This part joins a folding arm to a spraying drone's frame at the rear left corner and, turned half round, the front right. Datum: centre of the level fold axis.

- Arm: points 50° from aft toward the left, 2° up when open, and folds down 100.5°. It turns on a 10 mm pin and is 60.6 wide there. Its 68 mm collar, centred 14 above the axis, stops on this part 16 outward.
- Side beam: inside 26 × 51, its end 64 forward, its centre 39 inboard and 7 down.
- Cross member: inside 16 × 51, centre 74 forward, end 86 inboard.
- Frame screws: four M5 through the beam's outer side, 70 and 114 forward, and two M5 through the cross member's aft side, 114 inboard, each at 7.5 up or 21.5 down; two M4 through the beam's underside, on its centre line, 69 and 115 forward.
- Latch lever: 6 mm screw, 1 outward and 55.5 up; 21 between its sides; 2.2 kN.
- Covers: M4 from above, M5 from below, 56 forward and 78 inboard.
- Two 6.5 mm leads, a 4 mm lead and an 8 mm hose pass hidden from beam to arm.

Full thrust: 490 N at 655 along the arm. Wet, corrosive. 2,400 yearly.

A hollow shape with a skewed spigot and tongue and a cable passage would be slow to mill 2,400 times a year. It is die-cast in A380, then drilled, reamed and tapped in a jig, and powder coated with its bores, threads, spigot and tongue masked: a coat there would choke the pin's bore and keep the epoxy off the metal.

Two cheeks, 61.2 mm apart at the pin, hold the arm's end. Bosses thicken each to 7.4 mm round the pin. Thrust gives 490 × 0.655 = 321 N m, which the collar returns to the 4 mm roof about 46 mm above the pin: 7.0 kN. Each boss then bears 3,500 / (10 × 7.4) = 47 MPa. The mouth leans 2°, so the collar meets it squarely.

A spigot reaches 58 mm into the beam and a ribbed tongue 80 mm into the cross member. Both have gaps for epoxy and tapped holes for screws. A web ties the tongue's wall to the inner cheek. The spigot is hollow, and leads pass through it over the pin. Two ears on the roof carry the lever, and a column takes the covers' screws.

The part in FreeCAD (millimetres):

```python
"""Hinge bracket B."""

import FreeCAD as App
import Part
from FreeCAD import Vector
from math import cos, radians, sin, sqrt, tan

FRAME_Z = 740  # middle of the side beams
BEAM_X, BEAM_Y = 280, 190  # end and outer face
BEAM_W, BEAM_H, BEAM_WALL = 30, 55, 2
BEAM_MID = BEAM_Y - BEAM_W / 2
FRAME_TOP, FRAME_BOTTOM = FRAME_Z + BEAM_H / 2, FRAME_Z - BEAM_H / 2
CROSS_W, CROSS_Y, CROSS_SCREW_Y = 20, 128, 100
SCREW_RISE = 14.5  # the frame's screws stand this far over and under its middle
SPIGOT_END, SPIGOT_T, SPIGOT_L = 48, 7, 58  # where a bracket's tongue ends in the cross member, its thickness, and the spigot's length in the beam
SPIGOT_PLAY, SPIGOT_NEAR, SPIGOT_FAR, SPIGOT_LEAD = 0.35, 0.1, 0.6, 1.2  # over and under, at the screwed wall and at the other, all filled with epoxy
LEG_X = 252
FLANGE_SCREW_X, LIP_SCREW_X = 22, 23
HEADING = 50  # of an open arm, off the craft's length
ROOT_Y, PIVOT_OUT, PIVOT_Z = 137, 100, 747  # the arm's plane crosses the beam's end at ROOT_Y
DIHEDRAL = 2
CHEEK_IN, CHEEK_OUT, BOSS_OUT = 30.6, 34, 38
ROOF, CAST_WALL = 48, 4
PIVOT_D = 10
BRACKET_Y, BRACKET_WEB = 159.5, 5  # the tongue runs on to the beam as a wall, and a web ties that to the inner cheek
CHANNEL, CHANNEL_Z = (168, 181.5), (FRAME_BOTTOM + 9, FRAME_TOP - 7)  # through the spigot in the beam
COLUMN = (288, 136)  # a column in each bracket takes the covers' screws
LEVER_AT = (1, 55.5)
LEVER_BOLT = 6
COLLAR_AT = 16
X, Y, Z = Vector(1, 0, 0), Vector(0, 1, 0), Vector(0, 0, 1)
SIDES = (-1, 1)
SIDEWAYS = App.Placement(Vector(), App.Rotation(X, 90))  # profiles in X and Z
ENDWAYS = App.Placement(Vector(), App.Rotation(Y, -90))  # profiles in Z and Y
ALONG_BEAM = App.Placement(Vector(), App.Rotation(Vector(1, 1, 1), 120))  # profiles in Y and Z
PITCH = {3: 0.5, 4: 0.7, 5: 0.8, 6: 1, 8: 1.25}
CREASE = 0.005  # radius at the foot of a drafted inside corner, which opens into a cone


def outline(points, r, inset, z):
    """A wire round a polygon with its corners rounded, drawn in by an inset."""
    turn = sum(a[0] * b[1] - a[1] * b[0] for a, b in zip(points, [*points[1:], points[0]]))
    pts = [Vector(p[0], p[1], z) for p in (points if turn > 0 else points[::-1])]
    corners = []
    for i, b in enumerate(pts):
        u = (b - pts[i - 1]).normalize()
        v = (pts[(i + 1) % len(pts)] - b).normalize()
        bend = u.x * v.y - u.y * v.x
        spread = 1 + u.dot(v)
        inward = Vector(-u.y - v.y, u.x + v.x, 0)
        corner = b + inward * (inset / spread)
        side = 1 if bend > 0 else -1
        if side > 0:
            radius = r - inset if r else 0
        else:
            radius = (r or CREASE) + inset
        if radius:
            reach = radius * abs(bend) / spread
            centre = corner + inward * (side * radius / spread)
            middle = centre - inward * (side * radius / inward.Length)
            corners.append((corner - u * reach, middle, corner + v * reach))
        else:
            corners.append((corner, None, corner))
    edges = []
    for i, (first, middle, last) in enumerate(corners):
        if middle is not None:
            edges.append(Part.Arc(first, middle, last).toShape())
        edges.append(Part.LineSegment(last, corners[(i + 1) % len(corners)][0]).toShape())
    return Part.Wire(edges)


def oblong(x0, x1, y0, y1):
    return [(x0, y0), (x1, y0), (x1, y1), (x0, y1)]


def both_sides(half):
    """A polygon from its half at positive y."""
    return [*half, *((x, -y) for x, y in half[::-1] if y)]


def post(at, along, d, length, draft):
    """A round post from a point that narrows on its way."""
    return Part.makeCone(d / 2, d / 2 - length * tan(radians(draft)), length, at, along)


def tapered(points, start, end, draft, r=0, plane=App.Placement()):
    """A polygon drawn from one height over a plane to another, narrowing by the draft."""
    inset = abs(end - start) * tan(radians(draft))
    solid = Part.makeLoft([outline(points, r, 0, start), outline(points, r, inset, end)], True, True)
    return solid.transformed(plane.toMatrix())


def across(points, half, plane=SIDEWAYS):
    """A side view drawn out to both sides of its plane."""
    corners = [Vector(x, y, -half) for x, y in points]
    solid = Part.Face(Part.makePolygon([*corners, corners[0]])).extrude(Vector(0, 0, 2 * half))
    return solid.transformed(plane.toMatrix())


def hole(at, along, d, depth):
    """What a drill takes away."""
    r = d / 2
    return Part.makeCylinder(r, depth, at, along).fuse(Part.makeCone(r, 0, 0.6 * r, at + along * depth, along))


def tapped(at, along, m, length):
    pitch = PITCH[m]
    return hole(at, along, round(m - pitch, 2), length + 3 * pitch).fuse(Part.makeCylinder(m / 2, length, at, along))


LIP_SCREWS_X = [LEG_X + s * LIP_SCREW_X for s in SIDES]
# the craft's axes, seen from the rear right corner
SQUARE = (
    App.Placement(Vector(-PIVOT_OUT, 0, 0), App.Rotation())
    * App.Placement(Vector(), App.Rotation(Z, -HEADING))
    * App.Placement(Vector(-BEAM_X, -ROOT_Y, -PIVOT_Z), App.Rotation())
)
SPIGOT_Z = FRAME_BOTTOM + BEAM_WALL + SPIGOT_PLAY - PIVOT_Z
CHEEK_EDGE = [(-28, FRAME_BOTTOM - PIVOT_Z), (10, -16), (COLLAR_AT + 0.2, -6)]  # a cheek's lower edge
MOUTH = [CHEEK_EDGE[-1], (COLLAR_AT - ROOF * tan(radians(DIHEDRAL)), ROOF)]  # the face that the sleeve's collar stops on


def squared(x, y, z=PIVOT_Z):
    return SQUARE.multVec(Vector(x, y, z))


TONGUE_X = BEAM_X - BEAM_WALL - SPIGOT_NEAR  # its screwed face


def cheek_corners(inset, cheek):
    """Where the cheeks meet the walls that close the cross member and the beam."""
    c, s = cos(radians(HEADING)), sin(radians(HEADING))
    inner = CROSS_Y + inset
    return (BEAM_X + (cheek + (inner - ROOT_Y) * c) / s, inner), (BEAM_X + inset, ROOT_Y + (cheek + inset * s) / c)


def bracket_plan(corners, cheek, mouth):
    return [*((squared(x, y).x, squared(x, y).y) for x, y in corners), (mouth, cheek), (mouth, -cheek)]


def bracket_room():
    """The hood's inside, and the cell behind its web."""
    floor, top, low = FRAME_BOTTOM - PIVOT_Z - 1, ROOF - CAST_WALL, FRAME_TOP - PIVOT_Z - BRACKET_WEB
    cheek = CHEEK_IN - floor * tan(radians(1))
    (x0, y0), (x1, y1) = cheek_corners(BRACKET_WEB, cheek)
    web = [(x1, CHANNEL[0] - 2), (x0 + 9 * cos(radians(HEADING)), y0 + 9 * sin(radians(HEADING)))]
    cell = [(TONGUE_X, y0), (x0 - 2, y0), (x0 + 1, y0 + 4), (BEAM_X + 4, BRACKET_Y), (TONGUE_X, BRACKET_Y - 9)]
    room = tapered(bracket_plan([*web[::-1], (x1, y1)], cheek, 26), floor, top, 1, 3)
    room = room.common(across([(-130, -40), (30, -40), (30, top), (-36, top), (-60, low), (-130, low)], 60))
    room = room.common(across(both_sides([(-50, 70), (8, 70), (top + 1, 9)]), 150, ENDWAYS))
    return room.fuse(tapered(cell, floor + PIVOT_Z, low + PIVOT_Z, 1.3, 2.5, SQUARE))


def bracket_channel():
    """The cables come out of the beam by it. Its floor ties the outer cheek to the web."""
    return tapered(oblong(*CHANNEL, *CHANNEL_Z), BEAM_X - SPIGOT_L - 2, BEAM_X + 12, 0.8, 3, SQUARE * ALONG_BEAM)


def column_plan(inset, z):
    """Round towards the cell, square towards the wall."""
    x, y = COLUMN
    r, back = 5 - inset, y - 6.5 + inset
    return Part.Wire([
        Part.LineSegment(Vector(x - r, back, z), Vector(x + r, back, z)).toShape(),
        Part.LineSegment(Vector(x + r, back, z), Vector(x + r, y, z)).toShape(),
        Part.Arc(Vector(x + r, y, z), Vector(x, y + r, z), Vector(x - r, y, z)).toShape(),
        Part.LineSegment(Vector(x - r, y, z), Vector(x - r, back, z)).toShape(),
    ])


def lever_ears():
    """An eye for the lever's bolt, with flanks that run down to the roof."""
    x, z, r = *LEVER_AT, 7.5
    dx, dz = 10, ROOF - 1 - z
    far = dx**2 + dz**2
    reach = r * sqrt(far - r**2)
    tx, tz = (r**2 * dx - reach * dz) / far, (r**2 * dz + reach * dx) / far  # where a flank touches the eye
    right, left = Vector(x + tx, -12, z + tz), Vector(x - tx, -12, z + tz)
    foot = Part.makePolygon([
        left,
        Vector(x - dx, -12, ROOF - 1),
        Vector(x - dx, -12, ROOF - 2),
        Vector(x + dx, -12, ROOF - 2),
        Vector(x + dx, -12, ROOF - 1),
        right,
    ])
    eye = Part.Arc(right, Vector(x, -12, z + r), left).toShape()
    ears = Part.Face(Part.Wire([*foot.Edges, eye])).extrude(Vector(0, 24, 0))
    return [ears.common(tapered(oblong(-20, 20, s * 7 - 3, s * 7 + 3), ROOF - 2, 70, 1.5)) for s in SIDES]


def bracket_casting():
    floor, level = FRAME_BOTTOM - PIVOT_Z, FRAME_TOP - PIVOT_Z
    x0, x1, web, tip, lead = BEAM_X - CROSS_W + BEAM_WALL + SPIGOT_FAR, TONGUE_X, TONGUE_X - SPIGOT_T, BEAM_X - SPIGOT_L, SPIGOT_LEAD
    y0, y1, top = BEAM_Y - BEAM_W + BEAM_WALL + SPIGOT_FAR, BEAM_Y - BEAM_WALL - SPIGOT_NEAR, FRAME_TOP - BEAM_WALL - SPIGOT_PLAY
    comb = [(x1, CROSS_Y + 2), (x1, SPIGOT_END + 2), (x1 - lead, SPIGOT_END), (x0 + lead, SPIGOT_END), (x0, SPIGOT_END + 2), (x0, SPIGOT_END + 5), (web, SPIGOT_END + 5),
            (web, 116), (x0, 116), (x0, 121), (web, 121), (web, CROSS_Y + 2)]
    spigot = [(BEAM_X + 2, y0), (BEAM_X + 2, y1), (tip + 2, y1), (tip, y1 - lead), (tip, y0 + lead), (tip + 2, y0)]
    inner, outer = cheek_corners(0, CHEEK_OUT + 1)
    shell = [inner, (BEAM_X - CROSS_W, CROSS_Y), (BEAM_X - CROSS_W, CROSS_Y + CAST_WALL), (web, CROSS_Y + CAST_WALL), (web, BRACKET_Y - 7), (BEAM_X, BRACKET_Y), outer]
    ribs = [[(-26, 35), (-16, 35), (-46, -22), (-52, -22)], [(-38, 33), (-31, 35), (-56, -16), (-56, -4)]]

    body = tapered(bracket_plan(shell, CHEEK_OUT + 1, 25), floor, ROOF, 0.6)
    body = body.common(across([(-130, floor), *CHEEK_EDGE, MOUTH[1], (-37, ROOF), (-61, level), (-130, level)], CHEEK_OUT))
    body = body.common(across(both_sides([(-50, 70), (18, 70), (ROOF + 0.5, 10)]), 150, ENDWAYS))
    for plan, end, out in ((spigot, (tip, y0, top), -X), (comb, (x0, SPIGOT_END, top), -Y)):  # each with a lead-in
        beyond = Part.makeBox(400, 400, 100, Vector(-200, -200, -lead))
        beyond = beyond.transformed(App.Placement(Vector(*end), App.Rotation(Z, out + Z)).toMatrix())
        tongue = tapered(plan, SPIGOT_Z + PIVOT_Z, top, 0.55).cut(beyond)
        body = body.fuse(tongue.transformed(SQUARE.toMatrix()))
    for s in SIDES:
        body = body.fuse(post(Vector(0, s * (CHEEK_OUT - 1), 0), Y * s, 27, BOSS_OUT - CHEEK_OUT + 1, 45))
        for rib in ribs:
            body = body.fuse(tapered(rib, s * (CHEEK_OUT - 0.2), s * (CHEEK_OUT + 1.1), 43, plane=SIDEWAYS))
    body = body.removeSplitter()
    body = body.cut(bracket_room()).cut(bracket_channel())
    height = FRAME_TOP - 2 - FRAME_BOTTOM
    column = Part.makeLoft([column_plan(0, FRAME_TOP - 2), column_plan(height * tan(radians(1)), FRAME_BOTTOM)], True, True)
    body = body.fuse(column.transformed(SQUARE.toMatrix()))
    for ear in lever_ears():
        body = body.fuse(ear)
    return body.removeSplitter()


BRACKET_HOLES = (
    [hole(Vector(0, BOSS_OUT, 0), -Y, PIVOT_D, 2 * BOSS_OUT + 3), hole(Vector(LEVER_AT[0], 11, LEVER_AT[1]), -Y, LEVER_BOLT, 25)]
    + [tapped(squared(LEG_X + s * FLANGE_SCREW_X, BEAM_Y - BEAM_WALL, FRAME_Z + u * SCREW_RISE), squared(0, -1) - squared(0, 0), 5, 9) for s in SIDES for u in SIDES]
    + [tapped(squared(BEAM_X - BEAM_WALL, CROSS_SCREW_Y, FRAME_Z + u * SCREW_RISE), squared(-1, 0) - squared(0, 0), 5, 9) for u in SIDES]
    + [tapped(squared(x, BEAM_MID, FRAME_BOTTOM + BEAM_WALL), Z, 4, 9) for x in LIP_SCREWS_X]
    + [tapped(squared(*COLUMN, FRAME_TOP), -Z, 4, 11), tapped(squared(*COLUMN, FRAME_BOTTOM), Z, 5, 14)]
)


def make_bracket_a():
    """Front left and rear right."""
    part = bracket_casting()
    for tool in BRACKET_HOLES:
        part = part.cut(tool)
    return part.removeSplitter()


piece = make_bracket_a()

result = piece.mirror(Vector(0, 0, 0), Y)
Part.show(result)
```
